A delivery robot backs onto its charging dock, and a sprung tongue presses on this piece to pass the current. Two per robot, 1600 a year.

From the centre of a slot in the robot's plastic rear skirt:
- The slot is 88 x 20 mm with round ends, and an insulator fills it from behind.
- The piece lies outside, on the flat floor of a pocket about 4 mm deep. The floor is 122 mm long and reaches 18 mm below the centre.
- The insulator has two holes for M4, 56 mm apart. They clamp the piece and take the cable.
- 15 A for up to two hours.
- Docking is never exact, thousands of times over, in indoor air.

Inexact docking asks for a wide, smooth target. A flat plate 94 x 26 mm with round ends gives the tongue plenty to land on, and overlaps the slot by 3 mm all round, so clamping it against the insulator grips the skirt.

It is cut by laser from 2 mm copper, tumbled to take off the edges that would scrape the tongue, and nickel-plated against tarnish. Current is no difficulty: 15 A over 52 mm² is 0.3 A/mm². The thickness serves the two 4 mm holes, which hold pressed-in M4 studs, so no screw head stands in the tongue's way.

In the pocket the face stays about 2 mm below the skirt's surface, out of reach of walls and racks.

The model, in CadQuery:

```python
"""Dock contact. Meets the charging dock's sprung tongue"""

import cadquery as cq

SLOT_L = 88
SLOT_H = 20
SHEET_T = 2
CONTACT_PITCH = 56

result = (
    cq.Workplane("XY")
    .slot2D(SLOT_L + 6, SLOT_H + 6)
    .extrude(SHEET_T)
    .pushPoints([(CONTACT_PITCH / 2, 0), (-CONTACT_PITCH / 2, 0)])
    .circle(4 / 2)
    .cutThruAll()  # for clinch studs M4
)
```
